- 150 a year, for a circuit board mill with a working area of 300 × 300 mm.
- Carries the board under the cutter. Datum: centre of the top face; x across, y fore and aft.
- Below, two posts 14 mm wide and 200 mm long, centred at x = ±135. Each has M5 threads at y = ±18 and ±54.
- A fixed cover lies 1.5 mm under the table, and the table passes an opening 324 mm wide.
- On top, a 3 mm backing sheet over the whole area, then a blank 230 mm across, 160 mm deep and 1.6 mm thick.
- Two loose 3 × 10 mm pins at x = ±100, y = 0 locate the blank. They must end below its upper copper.
- Clamps with M5 screws at x = ±60 suit different blanks from y = ±65, ±95 or ±125.
- Load: 2 kg and a drill's push of 20 N. It may give by 0.05 mm at most.

Stiffness between the posts decides the thickness. They leave 256 mm free. If only the 200 mm over the posts counts, 8 mm of aluminium bends by 40 × 256³/(48 × 69,000 × 8,533) = 0.024 mm, half of what is allowed. At 5 mm it would be 0.1 mm. The edges that overhang the posts give more, which is to be tested.

6061 tooling plate comes flat, so only outline and holes are cut, and anodising keeps it from marking. It is 310 mm square, 5 mm more than the working area on each side and 7 mm clear of the opening.

Nothing may stand proud under the backing, so the eight screws into the posts are countersunk. Twelve M5 threads go through the plate for the clamps.

The pin holes are 3.05 mm wide and 6 mm deep. A pin then stands 4 mm up: through the backing and 1 mm into the blank, 0.6 mm below the copper. It still pulls out by hand.

The part in build123d (millimetres):

```python
"""Table. The origin is the centre of its underside, with the top face at z = 8; x runs to the front and y across, so the brief's x is y here."""

from functools import cache
from build123d import *

TABLE_W = 310
TABLE_T = 8
TABLE_SCREW_V = 135
SADDLE_SCREW_U = (-54, -18, 18, 54)
PIN_D = 3
PIN_V = 100
PIN_SINK = 6
TOE_U = (65, 95, 125)
TOE_V = 60
CLEAR = {3: 3.4, 4: 4.5, 5: 5.5, 6: 6.6, 8: 9}
HIGH = (Align.CENTER, Align.CENTER, Align.MAX)
FACING = {"+z": (0, 0, 0), "-z": (180, 0, 0), "+x": (0, 90, 0), "-x": (0, -90, 0), "+y": (-90, 0, 0), "-y": (90, 0, 0)}


def on(face, points):
    """Places on a face that looks the named way: z points out of the metal."""
    return [Location(tuple(p), FACING[face]) for p in points]


def both(value):
    return (-value, value)


def at_z(points, z):
    return [(x, y, z) for x, y in points]


def block(x, y, z, radius=0, mode=Mode.ADD):
    """A box between pairs of limits; radius rounds its upright corners."""
    with BuildPart() as box:
        with Locations((sum(x) / 2, sum(y) / 2, sum(z) / 2)):
            Box(abs(x[1] - x[0]), abs(y[1] - y[0]), abs(z[1] - z[0]))
        if radius:
            fillet(box.edges().filter_by(Axis.Z), radius)
    add(box.part, mode=mode)


def turned(profile, places=(Location(),), mode=Mode.ADD):
    """A round body from (radius, z) points, at each place."""
    with BuildPart() as body:
        with BuildSketch(Plane.XZ):
            Polygon(*profile, align=None)
        revolve(axis=Axis.Z)
    add([place * body.part for place in places], mode=mode)


def drilled(places, d, depth):
    with Locations(*places):
        Cylinder(d / 2, depth, align=HIGH, mode=Mode.SUBTRACT)


def countersunk(places, m, depth):
    """For ISO 10642 heads."""
    mouth, hole = 1.12 * m, CLEAR[m] / 2
    turned([(0, 0), (mouth, 0), (hole, hole - mouth), (hole, -depth), (0, -depth)], places, Mode.SUBTRACT)


TABLE_HOLES = [(u, v) for v in both(TABLE_SCREW_V) for u in SADDLE_SCREW_U]
TOE_HOLES = [(side * u, v) for side in both(1) for u in TOE_U for v in both(TOE_V)]
PIN_HOLES = [(0, v) for v in both(PIN_V)]


@cache
def make_table():
    with BuildPart() as part:
        block(both(TABLE_W / 2), both(TABLE_W / 2), (0, TABLE_T), 5)
        countersunk(on("+z", at_z(TABLE_HOLES, TABLE_T)), 5, TABLE_T)
        drilled(on("+z", at_z(TOE_HOLES, TABLE_T)), 5, TABLE_T)
        drilled(on("+z", at_z(PIN_HOLES, TABLE_T)), PIN_D + 0.05, PIN_SINK)
    return part.part


result = make_table()
```
